The right wing of a drone ends in bare sheet edges, 0.35 mm thick, round a plywood rib. A cover is needed that closes the end and makes it safe to handle.

- Datum: the tip's leading edge, on the wing's flat underside.
- The section is 28 mm high at its peak, 79 mm aft, with a nose radius of 5.45 mm.
- An aileron moves behind it: the cover must end by 176 mm aft at the top and 173.5 mm at the bottom.
- The plywood has two pilot holes for 2.2 mm tapping screws, at 41 mm aft, 12.9 up, and 161 mm aft, 9.5 up. Their heads are 1.8 mm high. Between them is an opening into the wing, 30 x 16 mm, centred 105 mm aft and 13.5 up.
- At most 5 mm may be added to the span.
- The tip gets knocked in transport and stands in rain and sun.
- Yearly need: 150.

Knocks and sharp sheet edges are the problem, so the cover is made of tough PA12. Powder printing follows the wing's section without a tool, which suits 150 a year. Bare PA12 grows brittle in the sun, so the cover's outside gets a coat of black UV-resistant lacquer, which is touched up where it is scraped off.

It is 4.4 mm thick overall, within the 5 mm allowed. Its outline stands 0.4 mm outside the skins, because printing can be 0.3 mm out and the screws have 0.1 mm of play: if it stood only 0.1 mm outside, a sharp edge could stand out by 0.3 mm. The step that is left, at most 0.8 mm, is plastic and not sheet. At the rear the cover ends 0.4 mm short of the aileron's limits, at 175.6 mm aft at the top and 173.1 mm at the bottom. There the upper skin, which reaches 176.7 mm aft, stays bare for 1.1 mm, or 1.5 mm at worst, and the lower skin, which ends at 173 mm, can stand out by 0.3 mm. The skins' designer is asked to have both these corners filed smooth and round, to a radius of 1.5 mm. The outer edge is rounded to 0.8 mm.

A recess 2.4 mm deep leaves a 2 mm floor and a rim of about 2 mm. The screw heads, 1.8 mm high, lie 0.6 mm below that rim. In a recess of 2 mm they would lie only 0.2 mm below it, and printing can be 0.3 mm out. So the tip can rest or scrape on the rim without touching the heads. The 2.4 mm holes clear the screws, which pull the floor flat onto the plywood. The rear edge slopes between the two limits at top and bottom and stays clear of the aileron.

Screwed on dry, the cover would let rain creep behind it and through the plywood's opening into the wing. It is therefore bedded on a 2 mm bead of black polyurethane sealant round the plywood's edge, with a dab under each screw head. What squeezes out is wiped off before it sets, so that none is left in the aileron's gap.

The model, in FreeCAD:

```python
"""Right tip rib. Its inner face lies on x = 0 and its outer face looks toward -x; y runs aft and z up, and the brief's datum is at y = 527, z = 420."""

import math
import FreeCAD as App
import Part
from FreeCAD import Vector

GLUE = 0.1  # bond line on a face
TAPPING_CLEAR = 2.4
SPAN, ROOT_X, WING_Z = 3000, 120, 420
TIP_X = SPAN / 2
WING_SKIN, NOSE_TUBE = 0.35, (10, 0.5)  # both skins lap onto a tube in the leading edge
NOSE_R = NOSE_TUBE[0] / 2 + GLUE + WING_SKIN
WING_TOP = ((0, 3.5, NOSE_R), (7.6, 7.7, 60), (13.6, 9.5, 120), (22, 10.9, 210), (35.6, 11.6, 400), (52, 10.8, 360), (66.4, 8.6, 300))  # corners in per cent of the chord, and their radii
WING_BOTTOM = ((0, 3.5, NOSE_R), (8.4, 0.7, 65), (16.4, 0, 240))
TIP_RIB_T, TIP_RECESS, TIP_RIM, TIP_EDGE_R, TIP_SCREW_Y = 2, 2.4, 2, 0.8, (568, 688)
TIP_LAP = 0.4  # the cover stands so far outside the skins, and ends so far short of the aileron's limits: 0.3 for printing, 0.1 for the screws' play
TIP_GAP = (1, 3.5)  # from those limits to the aileron's hinge, at top and bottom
SKIN_END = TIP_X - 4 - GLUE  # the plywood ends 4 inside TIP_X, and the tip ribs cover the skins' ends
TRAIL_BLUNT = 1.5
WING_LEAD, WING_TRAIL = (447, 527), (789, 757)  # y at ROOT_X and at TIP_X
HINGE_Y = 704  # the aileron's hinge


# In all of these, way is 1 for the upper side and -1 for the lower.

def between(pair, x):
    return pair[0] + (pair[1] - pair[0]) * (x - ROOT_X) / (TIP_X - ROOT_X)


def table(way):
    return WING_TOP if way > 0 else WING_BOTTOM


def slope(way):
    u, h, _ = table(way)[-1]
    return -h / (100 - u)


def angles(way):
    """Of each flat, from the nose aft."""
    rows = [*table(way), (100, 0)]
    return [math.atan2(b[1] - a[1], b[0] - a[0]) for a, b in zip(rows, rows[1:])]


def nose():
    """The centre of the nose, from where the two foremost flats would meet."""
    upper, lower = angles(1)[0], angles(-1)[0]
    reach = NOSE_R / math.sin((upper - lower) / 2)
    return Vector(0, reach * math.cos((upper + lower) / 2), reach * math.sin((upper + lower) / 2))


def chord(x):
    """To where both sides would meet, a little behind the blunt trailing edge."""
    return between(WING_TRAIL, x) - between(WING_LEAD, x) + TRAIL_BLUNT / (slope(-1) - slope(1)) + nose().y - NOSE_R


def corner(x, row):
    return Vector(0, between(WING_LEAD, x) + NOSE_R - nose().y + chord(x) * row[0] / 100, WING_Z + chord(x) * row[1] / 100)


def skin_normal(angle, way):
    return Vector(0, -way * math.sin(angle), way * math.cos(angle))


def arcs(x, way):
    """Centre, radius, and the angles of the skin at both ends of each corner."""
    rows, flats = table(way), angles(way)
    found = [(corner(x, rows[0]) + nose(), rows[0][2], way * math.pi / 2, flats[0])]
    for row, a, b in zip(rows[1:], flats, flats[1:]):
        centre = corner(x, row) - skin_normal((a + b) / 2, way) * (row[2] / math.cos((a - b) / 2))
        found.append((centre, row[2], a, b))
    return found


def height(x, y, way, inset=0.0):
    for centre, radius, a, b in arcs(x, way):
        start, end = (centre + skin_normal(angle, way) * (radius - inset) for angle in (a, b))
        if y < start.y:
            return start.z + (y - start.y) * math.tan(a)
        if y < end.y:
            return centre.z + way * math.sqrt((radius - inset) ** 2 - (y - centre.y) ** 2)
    return end.z + (y - end.y) * math.tan(b)


def side(x, way, inset):
    """Start, middle and end of each corner's arc, from the nose aft."""
    return [centre + skin_normal(angle, way) * (radius - inset) for centre, radius, a, b in arcs(x, way) for angle in (a, (a + b) / 2, b)]


def rib_pilots():
    """y and z of the tapping screws in the last rib."""
    return [(y, sum(height(TIP_X, y, way) for way in (1, -1)) / 2) for y in TIP_SCREW_Y]


def tip_outline(inset):
    """The section at the tip, in y and z, ahead of the aileron's gap."""
    x = SKIN_END
    ends = [(HINGE_Y - gap - TIP_LAP, way) for gap, way in zip(TIP_GAP, (1, -1))]  # the cover's rear corners
    top, bottom = (Vector(0, y - TIP_LAP - inset, height(x, y, way, -TIP_LAP)) for y, way in ends)
    lean = (top.y - bottom.y) / (top.z - bottom.z)

    sides = []
    for point, way in ((top, 1), (bottom, -1)):
        # where the rear line meets the rearmost flat
        y = point.y + lean * (height(x, point.y, way, inset) - point.z) / (1 - lean * slope(way))
        sides.append(side(x, way, inset) + [Vector(0, y, height(x, y, way, inset))])
    upper, lower = sides

    # from the lower rear corner round the nose to the upper one
    points = [*reversed(lower[3:]), lower[2], upper[0], *upper[2:]]
    edges = [Part.LineSegment(points[0], points[1]).toShape()]
    for k in range(1, len(points) - 1, 3):
        edges.append(Part.Arc(*points[k:k + 3]).toShape())
        edges.append(Part.LineSegment(points[k + 2], points[k + 3]).toShape())
    edges.append(Part.LineSegment(points[-1], points[0]).toShape())
    return Part.Face(Part.Wire(edges))


def make_tip_rib():
    """The left tip's cover, screwed to the last rib. It covers both skins' edges, and its rounded rim guards the screws. Its lacquer and the sealant behind it aren't drawn."""
    depth = TIP_RIB_T + TIP_RECESS
    rib = tip_outline(-TIP_LAP).extrude(Vector(depth, 0, 0))
    rib = rib.makeFillet(TIP_EDGE_R, [e for e in rib.Edges if e.CenterOfMass.x > depth - 0.01])

    recess = tip_outline(TIP_RIM - TIP_LAP).translated(Vector(TIP_RIB_T, 0, 0))
    rib = rib.cut(recess.extrude(Vector(TIP_RECESS, 0, 0)))
    for y, z in rib_pilots():
        rib = rib.cut(Part.makeCylinder(TAPPING_CLEAR / 2, TIP_RIB_T, Vector(0, y, z), Vector(1, 0, 0)))
    return rib


piece = make_tip_rib()

result = piece.mirror(Vector(0, 0, 0), Vector(1, 0, 0))
Part.show(result)
```
